A small hollow float of blown ASA gives a pool cleaner lift at its upper end. It is blown through its neck, which then has to be closed for good.

- Neck: 20 mm outside, 17 mm bore, cut square. From 0.1 to 2.5 mm below the cut its wall bulges into a snap bead, up to 21.4 mm outside and 18.4 mm inside; the spigot has to reach past it to be centred.
- The closed neck is afterwards pushed into a blind socket of 19.8 mm bore; no more than 1.1 mm may stand beyond the cut end.
- Watertight at 3 m depth, which is 0.03 N/mm², for the life of the float.
- It must centre itself in the neck while it is joined.
- Chlorinated or salt water.
- 50,000 a year.

The joint has to be tight for years, and both parts are round, so a spin weld is the natural choice. That calls for the same plastic as the float: ASA, injection moulded.

The flange is 1.1 mm thick, all that the socket allows, and 19.4 mm across, so it doesn't rub on the socket's wall. It is welded to the neck's cut end. A spigot 4 mm long and 16.6 mm across centres the plug with 0.2 mm of play all round, free enough to spin.

The welding tool drives the plug by four blind round recesses in its outer face, 4 mm across and 0.7 mm deep, with their centres 4.5 mm from the axis. With a smooth face it would have only the rim to hold, which is 1.1 mm high, and could slip before the weld is made. The recesses leave 0.8 mm of the web and take no height in the socket.

The spigot is hollow, with a wall of about 1.4 mm close to the 1.5 mm of the web, so the small part cools evenly. Water at 3 m presses on it with π × 8.5² × 0.03 = 7 N, and presses the flange onto its weld.

The part in build123d (millimetres):

```python
"""Float plug. Welded into the small float's neck, so that the float is tight by itself; z = 0 is its outer face."""

from build123d import *

EGG = (26.5, 74, 1.5)  # radius, length and the wall
EGG_NECK = (10, 33)  # radius, distance of its end from the centre
PLUG = (1.1, 4)  # thickness of its flange, length of its spigot
PLUG_RECESSES = (4, 4, 0.7, 4.5)  # count, diameter, depth, distance from the axis: the welding tool drives the plug by them


def outline(points, plane):
    """A closed polygon; a third number rounds that corner."""
    with BuildSketch(plane) as sketch:
        with BuildLine():
            Polyline(*(point[:2] for point in points), close=True)
        make_face()
        for x, y, radius in (point for point in points if len(point) == 3):
            fillet(sketch.vertices().sort_by_distance((x, y, 0))[0], radius)
    return sketch.sketch


def turned(points):
    """A solid of revolution about z, from (radius, height)."""
    with BuildPart() as part:
        revolve(outline(points, Plane.XZ), Axis.Z)
    return part.part


(flange, spigot), rim, bore = PLUG, EGG_NECK[0] - 0.3, EGG_NECK[0] - EGG[2] - 0.2
count, d, depth, distance = PLUG_RECESSES
with BuildPart() as plug:
    add(turned([(0, 0), (rim, 0), (rim, flange), (bore, flange), (bore - 0.05, flange + spigot - 0.5), (bore - 0.5, flange + spigot), (bore - 1.3, flange + spigot), (bore - 1.4, flange + 0.4, 0.5), (0, flange + 0.4)]))
    with PolarLocations(distance, count):
        Cylinder(d / 2, 2 * depth, mode=Mode.SUBTRACT)

result = plug.part
```
